Design the wheel of a compound gear that has to turn round a fixed post in a crowded servo gearbox. Heights in mm, from the top of the wheel lying beneath it.
- Driven by a pinion 9 away: module 0.3, 13 teeth, 20°, shift +0.35, teeth from 0 to 1.9. Tooth force at stall 41 N.
- The post on its axis is 7.6 across up to 2.25, then 4.9 across up to 3.85, where the gear rests.
- It carries its own pinion, whose lower end is at 3.85: a stub 1.5 long with 12 teeth, module 0.4, shift +0.35, turned down to 5.0 across.
- From 1.9 up to 5.7 a neighbouring pinion of radius 3.68 turns 9 away.
- Another wheel passes over it at 5.7.
- Leave 0.35 to the wheels above and below.
- Greased, up to 1,500 rpm, 5,000 a year.

The teeth have to sit low, at the driving pinion, while the gear rests on top of the post. So the wheel is a bell: a toothed rim at the bottom, a sleeve over the post and a web on top.

The centres give 47 teeth. On a 1.2 mm face, 41 N makes 41 / (1.2 x 0.3 x 0.35), about 330 MPa. Brass would yield, so it is 16MnCr5, turned from bar, hobbed, and case hardened at the teeth.

The sleeve has little room. Its outside of 10 mm passes the neighbouring pinion by 0.32 mm, and its 8.4 mm bore clears the post by 0.4 mm, which leaves a 0.8 mm wall.

The web is 1.5 mm thick, the full length of the stub. Its hole is broached to the stub's teeth and pressed 0.02 mm tight, with a chamfer on top where the pinion enters. At 5 mm high, the bell keeps 0.35 mm from the wheel above.

CAD program (CadQuery, mm):

```python
"""Stepped wheel. z = 0 is the underside of its rim, 0.35 above the top of the wheel beneath, from which the brief counts."""

import math
import cadquery as cq

LEAD_IN = 0.3
SHIFT, BACKLASH, PRESSURE_ANGLE = 0.35, 0.02, 20
FINE_WHEEL = (0.3, 47, -SHIFT)
MID_PINION = (0.4, 12, SHIFT)
PRESS = 0.02
STUB_CHAMFER = 0.2
STEPPED_FACE = 1.2
THIRD_FACE = 2
BELL_D, BELL_BORE, BELL_H, BELL_WEB = 10, 8.4, 5, 1.5
GEAR_GAP = 0.35
STEPPED_PINION = (MID_PINION, THIRD_FACE + GEAR_GAP, 5, BELL_WEB, 4.4)


def polar(radius, angle):
    return radius * math.cos(angle), radius * math.sin(angle)


def tip_radius(gear):
    module, teeth, shift = gear
    return module * (teeth / 2 + 1 + shift)


def half_tooth(gear, radius, backlash):
    """Half the angle that an involute tooth covers at this radius."""
    module, teeth, shift = gear
    alpha, pitch = math.radians(PRESSURE_ANGLE), module * teeth / 2
    involute = lambda angle: math.tan(angle) - angle
    thickness = module * (math.pi / 2 + 2 * shift * math.tan(alpha)) - backlash
    return thickness / (2 * pitch) + involute(alpha) - involute(math.acos(min(pitch * math.cos(alpha) / radius, 1)))


def gear_outline(gear, backlash=BACKLASH):
    """Spur teeth, the first on +X."""
    module, teeth, _ = gear
    tip, step = tip_radius(gear), 2 * math.pi / teeth
    root = tip - 2.25 * module
    flank = [(r, half_tooth(gear, r, backlash)) for r in (root, (root + tip) / 2, tip)]
    (_, root_half), (middle_radius, middle_half), (_, tip_half) = flank
    outline = cq.Workplane("XY").moveTo(*polar(root, -root_half))
    for middle in (k * step for k in range(teeth)):
        outline = (
            outline
            .threePointArc(polar(middle_radius, middle - middle_half), polar(tip, middle - tip_half))
            .threePointArc(polar(tip, middle), polar(tip, middle + tip_half))
            .threePointArc(polar(middle_radius, middle + middle_half), polar(root, middle + root_half))
            .threePointArc(polar(root, middle + step / 2), polar(root, middle + step - root_half))
        )
    return outline.close()


def socket_points(pinion):
    """The toothed hole of a wheel, pressed tight on the stub teeth of its pinion."""
    gear, _, stub_d, _, pilot_d = pinion
    inner, outer = pilot_d / 2, stub_d / 2 - PRESS
    flank = [(r, half_tooth(gear, r, BACKLASH + PRESS)) for r in (inner, (inner + outer) / 2, outer)]
    tooth = [(r, -half) for r, half in flank] + [(outer, 0)] + flank[::-1] + [(inner, math.pi / gear[1])]
    return [polar(r, 2 * math.pi * k / gear[1] + turn) for k in range(gear[1]) for r, turn in tooth]


bell = cq.Workplane("XY").circle(BELL_D / 2).extrude(BELL_H).faces(">Z").edges().chamfer(LEAD_IN)
bore = cq.Workplane("XY").circle(BELL_BORE / 2).extrude(BELL_H - BELL_WEB)
socket = cq.Workplane("XY").polyline(socket_points(STEPPED_PINION)).close().extrude(BELL_H)
countersink = cq.Workplane(obj=cq.Solid.makeCone(
    STEPPED_PINION[4] / 2 - STUB_CHAMFER,
    STEPPED_PINION[4] / 2 + STUB_CHAMFER,
    2 * STUB_CHAMFER,
    pnt=cq.Vector(0, 0, BELL_H - 2 * STUB_CHAMFER),
))

wheel = (
    gear_outline(FINE_WHEEL)
    .extrude(STEPPED_FACE)
    .union(bell)
    .cut(bore)
    .cut(socket)
    .cut(countersink)
)

result = wheel
```
